A fixed post inside an air cylinder has to turn the rod as it rises. Measure up from the underside of the post's foot.

The rod has a 12 mm bore that ends 41.7 mm up when the rod is down. In it sit three 5 mm bearing balls, 120 degrees apart, with centres on a 6 mm radius. They stand 11.7 mm up when clamped and rise 26 mm: the first 13 mm straight, the rest with a 90 degree turn, anticlockwise from above. The balls are already in the rod when it goes over the post.

The foot stands in a pocket 8 × 21 mm and 3.2 mm deep, under a washer with a 13 mm bore. The balls centre the post, so it must be free to float. Rod and foot together may have 1 degree of play each way.

A blocked swing gives about 6 N·m and pulls the post up with 880 N; a hand on the arm gives 13 N·m. It runs in grease. We use 6,000 a year.

Ball contact decides the material: 16MnCr5, turned, groove-milled, then case-hardened to 60 HRC and polished.

The post is 11 mm thick, which leaves 0.5 mm all round in the rod, and 40.2 mm tall, 1.5 mm short of the bore's end. Three grooves leave a core of about 6.9 mm, where 13 N·m makes roughly 200 MPa of shear.

Each groove is straight below, then a 42.5 degree helix between blends of 3.5 mm radius. The grooves run 1 mm past the lower end of travel, so the balls never act as stops, and are open at the top, where the balls enter. Their section is a gothic arch of 2.8 mm radius. A ball moves 0.06 mm to either side, then bears 35 degrees from the root, clear of the groove's edge.

The foot is 16 mm long, 3 mm thick and 7.92 mm across its flats. It can slide and rock, but turns only 0.3 degrees. With 0.57 degrees at the balls, the play is about 0.9.

The part in CadQuery (millimetres):

```python
"""Cam post."""

import math
import cadquery as cq

STROKE = 26
SWING, SWING_RISE = 90, 13  # the quarter turn takes the top of the stroke
CLAMP_STROKE = STROKE - SWING_RISE
LEAD_IN = 0.5
CLIP_GROOVE_W = 1.3
CLIP_LIP = 3.5
KEEPER_T = 2.5
KEEPER_PLAY = 0.2  # between the washer over the foot and the groove of the circlip that holds it down, for the thickest washer of the standard
CLIP_SEAT = CLIP_LIP + CLIP_GROOVE_W
KEEPER_SEAT = CLIP_SEAT + KEEPER_PLAY + KEEPER_T
POCKET_W = 8
POCKET_DEPTH = 3.2
POST_SEAT = KEEPER_SEAT + POCKET_DEPTH
CAM_BORE = 12
BALLS, BALL_D, FOLLOWER_Z = 3, 5, 1
POST_D, FOOT_D, FOOT_H, FOOT_R = 11, 16, 3, 0.5
FOOT_FLATS, FLATS_H = POCKET_W - 0.08, POCKET_DEPTH + 0.4
TRACK_R, BLEND_R = CAM_BORE / 2, 3.5  # the balls' centres run on TRACK_R
ARCH_R, CONTACT, BALL_PLAY = 2.8, 35, 0.06  # a gothic arch: a ball moves BALL_PLAY to either side, and then bears at CONTACT degrees from the root
OPENING, GROOVE_W = 45, 6.3  # beyond OPENING degrees the flanks run out flat, clear of the ball
UNDERRUN, OVERRUN = 1, 2.5  # of the grooves, past the ends of the stroke
TRACK_Z = POST_SEAT + FOLLOWER_Z
POST_H = TRACK_Z + STROKE + OVERRUN
SWING_ARC = TRACK_R * math.radians(SWING)
BLEND_SPAN = math.hypot(SWING_RISE, SWING_ARC - 2 * BLEND_R)
HELIX = math.atan2(SWING_ARC - 2 * BLEND_R, SWING_RISE) + math.asin(2 * BLEND_R / BLEND_SPAN)
BLEND_RUN = BLEND_R * HELIX
SWING_RUN = 2 * BLEND_RUN + math.sqrt(BLEND_SPAN ** 2 - 4 * BLEND_R ** 2)
TRACK_FROM = -CLAMP_STROKE - UNDERRUN


def on_track(run):
    """The place across a groove at the ball's centre, so far along the track from the swing's start: X aside, Y outward."""
    near = min(run, SWING_RUN - run)
    lean = min(max(near / BLEND_R, 0), HELIX)
    aside = BLEND_R * (1 - math.cos(lean)) + (near - BLEND_R * lean) * math.sin(lean)
    rise = BLEND_R * math.sin(lean) + (near - BLEND_R * lean) * math.cos(lean)
    if near < run:
        aside, rise = SWING_ARC - aside, SWING_RISE - rise
    angle = math.degrees(aside / TRACK_R)
    return (
        cq.Location((0, 0, 0), (0, 0, 1), angle)
        * cq.Location((TRACK_R, 0, TRACK_Z + CLAMP_STROKE + rise), (1, 0, 0), -math.degrees(lean))
        * cq.Location((0, 0, 0), (0, 0, 1), -90)
    )


def swing_stretches(steps):
    """Places along the lower blend, the helix and the upper blend."""
    ends = (0, BLEND_RUN, SWING_RUN - BLEND_RUN, SWING_RUN)
    return [[on_track(a + (b - a) * k / n) for k in range(n + 1)] for a, b, n in zip(ends, ends[1:], (steps, 2 * steps, steps))]


def flank(angle):
    """A point on one flank's arc, so many degrees from the groove's root."""
    turn, contact = math.radians(angle), math.radians(CONTACT)
    lift = ARCH_R - BALL_D / 2
    return (
        ARCH_R * math.sin(turn) - lift * math.sin(contact) + BALL_PLAY,
        lift * math.cos(contact) - ARCH_R * math.cos(turn),
    )


def root_angle():
    """Where that arc crosses the groove's middle."""
    return math.degrees(math.asin(-flank(0)[0] / ARCH_R))


def across(point):
    """The same point on the other flank."""
    return (-point[0], point[1])


start, root, bearing, edge = on_track(TRACK_FROM), flank(root_angle()), flank(CONTACT), flank(OPENING)
lip = (GROOVE_W / 2, edge[1] + math.tan(math.radians(OPENING)) * (GROOVE_W / 2 - edge[0]))
arch = (
    cq.Workplane("XY")
    .moveTo(*root)
    .threePointArc(bearing, edge)
    .lineTo(*lip)
    .lineTo(0, 0)
    .lineTo(*across(lip))
    .lineTo(*across(edge))
    .threePointArc(across(bearing), root)
    .close()
    .val()
)
groove_end = (
    cq.Workplane("XY")
    .moveTo(*root)
    .threePointArc(bearing, edge)
    .lineTo(*lip)
    .lineTo(0, 0)
    .close()
    .revolve(180, (0, 0, 0), (0, 1, 0))
    .val()
)

track = cq.Workplane(obj=cq.Solid.extrudeLinear(arch, [], cq.Vector(0, 0, -TRACK_FROM)).moved(start))
for places in swing_stretches(4):
    track = track.union(cq.Workplane(obj=cq.Solid.makeLoft([arch.moved(place) for place in places])))
run_out = cq.Solid.extrudeLinear(arch, [], cq.Vector(0, 0, OVERRUN + 1)).moved(on_track(SWING_RUN))
track = track.union(cq.Workplane(obj=run_out)).union(cq.Workplane(obj=groove_end.moved(start)))

flats = (
    cq.Workplane("XY")
    .rarray(FOOT_FLATS + FOOT_D, 1, 2, 1)
    .rect(FOOT_D, FOOT_D)
    .extrude(FLATS_H)
)
post = (
    cq.Workplane("XY")
    .circle(FOOT_D / 2)
    .extrude(FOOT_H)
    .faces(">Z")
    .workplane()
    .circle(POST_D / 2)
    .extrude(POST_H - FOOT_H)
    .edges("%CIRCLE")
    .edges(cq.selectors.RadiusNthSelector(0))
    .edges("<Z")
    .fillet(FOOT_R)
    .faces(">Z")
    .edges()
    .chamfer(LEAD_IN)
    .cut(flats)
)
for k in range(BALLS):
    post = post.cut(track.rotate((0, 0, 0), (0, 0, 1), 360 / BALLS * k))

result = post
```
